- Closes one of two opposite windows in a pump's cast motor stool, behind which a coupling turns at 3,500 rpm. A 12 mm test finger must not reach the coupling.
- Datum: the shaft axis, at the height of the fixing holes.
- Coupling with its screw heads: sweeps a radius of 26 mm.
- Window: 57 mm wide at its outer edge, between two pillars. Their flat faces lie 20 mm in front of the axis and extend to 38 mm on either side.
- Each pillar has an M4 thread, 33 mm to the side.
- Near the window the casting's roof is 26 mm above the datum and its floor 26 mm below.
- A fitter takes the part off to reach the coupling.
- Splashed with coolant; no load except a hand leaning on it.
- 16,000 a year.

A flat plate on the pillars would lie 20 mm from the axis, inside the 26 mm that the screw heads sweep. So the guard bulges outward. Its arch has a 34 mm inside radius, and the crown stands 31.5 mm from the axis, which leaves more than 5 mm to the heads. The curve also stiffens thin sheet against a leaning hand.

I chose 0.8 mm stainless 304, since coolant splashes here and paint would chip at the screws. At 16,000 a year a progressive die pierces it, makes the three bends and cuts it off.

The height is 49.5 mm. That fits between floor and roof and leaves gaps under 3 mm, far too narrow for the finger.

At each side a flat tab lies on the pillar, overlapping it by about 9.5 mm. It has one 4.5 mm hole at mid-height, 33 mm from the centre. Two screws are all that the fitter has to undo, and the guard fits either way up.

CAD program (build123d, mm):

```python
"""Coupling guard.

The origin lies on the pillars' faces, 20 mm in front of the shaft axis, at the height of the fixing holes.
y points outward, z along the shaft.
"""

from math import cos, radians, sin, tan
from build123d import *

SHEET = 0.8
GUARD_H = 49.5
GUARD_R = 34
GUARD_BEND = 2
GUARD_ANGLE = 45
GUARD_FLAT = 1
GUARD_TAB = 12
GUARD_X = 33
M4_CLEAR = 4.5


def outline(points):
    """A face through corners (u, v) or (u, v, radius)."""
    with BuildSketch() as face:
        Polygon(*[p[:2] for p in points], align=None)
        for u, v, radius in [p for p in points if len(p) == 3]:
            fillet(face.vertices().sort_by_distance((u, v, 0))[0], radius)
    return face.sketch


def sheet_section(line, t):
    """The corners of sheet that lies left of a line of (u, v, inside bend radius)."""
    ways = [(Vector(b[:2]) - Vector(a[:2])).normalized() for a, b in zip(line, line[1:])]
    near, far = [], []
    for (u, v, *bend), a, b in zip(line, ways[:1] + ways, ways + ways[-1:]):
        mitre, left = (a + b) * t / (1 + a.dot(b)), a.cross(b).Z > 0
        near.append((u, v, *[r + t * left for r in bend]))
        far.append((u - mitre.Y, v + mitre.X, *[r + t * (not left) for r in bend]))
    return near + far[::-1]


a = radians(GUARD_ANGLE)
arch = (GUARD_R + SHEET + GUARD_BEND) * sin(a) + GUARD_FLAT * cos(a)
end, fold = arch + GUARD_TAB, arch - (GUARD_BEND + SHEET) * tan(a / 2)
with BuildPart() as guard:
    with BuildSketch():
        add(outline(sheet_section([(-end, 0), (-fold, 0, GUARD_BEND), (0, fold * tan(a), GUARD_R), (fold, 0, GUARD_BEND), (end, 0)], SHEET)))
    extrude(amount=GUARD_H / 2, both=True)
    with Locations(Plane.XZ), GridLocations(2 * GUARD_X, 0, 2, 1):
        Hole(M4_CLEAR / 2)

result = guard.part
```
